Design the back and two end walls of a closed power cabinet inside the side of a battery cart. A separate top, floor and door frame will be welded to them.

The datum is the centre of the doorway, on the inside of the cart's skirt. The doorway is 790 × 390 mm. Room inside reaches 425 mm from the datum toward the cart's end and 586 mm toward its middle, where a bulkhead stands, and is 433 mm high. An aluminium plate, 744 × 346 mm and 21 kg with its units, goes in through the doorway. Six M5 screws hold it to the back, at x = 0 and ±360, y = ±162. Units and cables need 290 mm of depth.

The cables enter through eight M32 glands in the end that faces the cart's middle. They come through a window that spans 72 mm below to 178 mm above the datum, and starts 110 mm behind the skirt. A filter fan sits in the same end, low down. It needs a 125 mm square opening and four M4 screws on a 132 mm square. Dust must stay out. 30 a year.

Three walls from one sheet leave no seams at the back corners for dust to enter. I laser cut 3 mm S235 and bend it twice to a U, 820 mm wide, 320 mm deep and 414 mm high, with 3 mm inner radii. The plate has 35 mm free at each end.

The back gets six 6.4 mm holes for M5 clinch nuts, because nobody can hold a nut behind it once the cabinet is in the cart.

The eight 32.5 mm gland holes form two rows of four at 55 mm pitch, which leaves room for a spanner-wide lock nut on each. They lie from 25 mm below to 140 mm above centre, and 125 and 180 mm from the back, so every cable runs straight through the window.

The fan opening is centred 128 mm below the middle. Cool air enters low there, under the glands. Its four M4 holes are tapped into the sheet.

CAD program (CadQuery, mm):

```python
"""Cabinet body.

The origin is the middle of the back's outer face, 320 mm behind the brief's datum.
X runs along the cart toward its middle, Y up and Z out toward the doorway.
"""

import cadquery as cq

CABINET_W = 820
CABINET_H = 414
CABINET_D = 320
CABINET_T = 3
CABINET_R = 3
CABINET_GLANDS = {name: (y, depth) for depth, names in ((125, ("near motor 1", "near motor 2", "far motor 1", "far motor 2")), (180, ("minus", "control", "plus", "mains")))
                  for name, y in zip(names, (-25, 30, 85, 140))}
FAN_AT = (-128, 170)
FILTER_OPENING = 125
FILTER_R = 8
FILTER_SCREWS = 132
CLINCH_HOLE = 6.4
GLAND_HOLE = 32.5
SINK_SCREWS = [(x, y) for x in (-360, 0, 360) for y in (-162, 162)]


def cabinet_wall():
    """The outside of the cabinet's end wall that faces the middle of the cart, with Y and depth as its axes."""
    return cq.Workplane("YZ", origin=(CABINET_W / 2, 0, 0))


# Two walls folded up from a base
inside = (
    cq.Workplane("XY", origin=(0, 0, CABINET_T))
    .box(CABINET_W - 2 * CABINET_T, CABINET_H, CABINET_D - CABINET_T, centered=(True, True, False))
    .edges("|Y and <Z").fillet(CABINET_R)
)
body = (
    cq.Workplane("XY")
    .box(CABINET_W, CABINET_H, CABINET_D, centered=(True, True, False))
    .edges("|Y and <Z").fillet(CABINET_R + CABINET_T)
    .cut(inside)
)

body = (
    body.copyWorkplane(cq.Workplane("XY"))
    .pushPoints(SINK_SCREWS)
    .circle(CLINCH_HOLE / 2)
    .cutThruAll()
)
body = (
    body.copyWorkplane(cabinet_wall())
    .pushPoints(list(CABINET_GLANDS.values()))
    .hole(GLAND_HOLE, CABINET_T)
)

filter_opening = (
    cabinet_wall()
    .center(*FAN_AT)
    .rect(FILTER_OPENING, FILTER_OPENING)
    .extrude(-CABINET_T)
    .edges("|X").fillet(FILTER_R)
)
filter_screws = (
    cabinet_wall()
    .center(*FAN_AT)
    .rarray(FILTER_SCREWS, FILTER_SCREWS, 2, 2)
    .circle(4 / 2)
    .extrude(-CABINET_T)
)
body = body.cut(filter_opening).cut(filter_screws)

result = body
```
